- One of four hangers for a drone's battery cassette. The cassette lifts on and slides 9 mm to lock, without tools.
- Datum: the underside of the body plate, with z downward.
- An M2.5 button screw, 12 mm long, comes from below and ends in a spacer's thread above the 1.5 mm plate. It needs at least 4 mm of thread.
- The cassette's nylon ear is 4 mm thick and slides against the plate. Its openings will be cut to suit this part.
- Load: the cassette weighs about 1.4 kg, so up to 4 N each in hover and about 15 N in a landing.
- Hundreds of battery changes a year, outdoors.
- Quantity: 100 a year.

A headed stud in a keyhole lets the cassette go on by hand. The neck is 4.3 mm long, 0.3 more than the ear, so the ear slides freely but hardly rattles.

The neck is 6 mm across, which leaves 1.55 mm of metal round the 2.9 mm screw hole. The head is 10 mm across and 1.5 thick. Its flat underside, 9.2 mm across inside the chamfer, bears on about 22 mm2 of nylon beside the keyhole's slot, which makes 15 / 22 = 0.7 MPa in a landing. Both edges of the head are chamfered by 0.4 mm, so it finds the keyhole and does not scrape the ear.

The stud is 5.8 mm long in all. With the plate, that leaves 12 - 7.3 = 4.7 mm of screw in the spacer.

All its surfaces are round, so it is turned from bright 6061-T6 bar, neck first, and the head is faced with the neck in a collet.

The model, in CadQuery:

```python
"""Tray stud. Its neck stands on the bottom plate, at z = 0."""

import cadquery as cq

CLEAR = {2: 2.4, 2.5: 2.9, 3: 3.4}
PLAY = 0.3
EAR_T = 4
STUD_NECK = 6
STUD_HEAD = 10
STUD_T = 1.5
STUD_L = EAR_T + PLAY


def turned_part(*profile):
    """A solid of revolution about z, from (diameter, z) corners."""
    return (
        cq.Workplane("XZ")
        .polyline([(d / 2, z) for d, z in profile])
        .close()
        .revolve(360, (0, 0, 0), (0, 1, 0))
    )


top = STUD_L + STUD_T

result = turned_part(
    (CLEAR[2.5], 0),
    (STUD_NECK, 0),
    (STUD_NECK, STUD_L),
    (STUD_HEAD - 0.8, STUD_L),
    (STUD_HEAD, STUD_L + 0.4),
    (STUD_HEAD, top - 0.4),
    (STUD_HEAD - 0.8, top),
    (CLEAR[2.5], top),
)
```
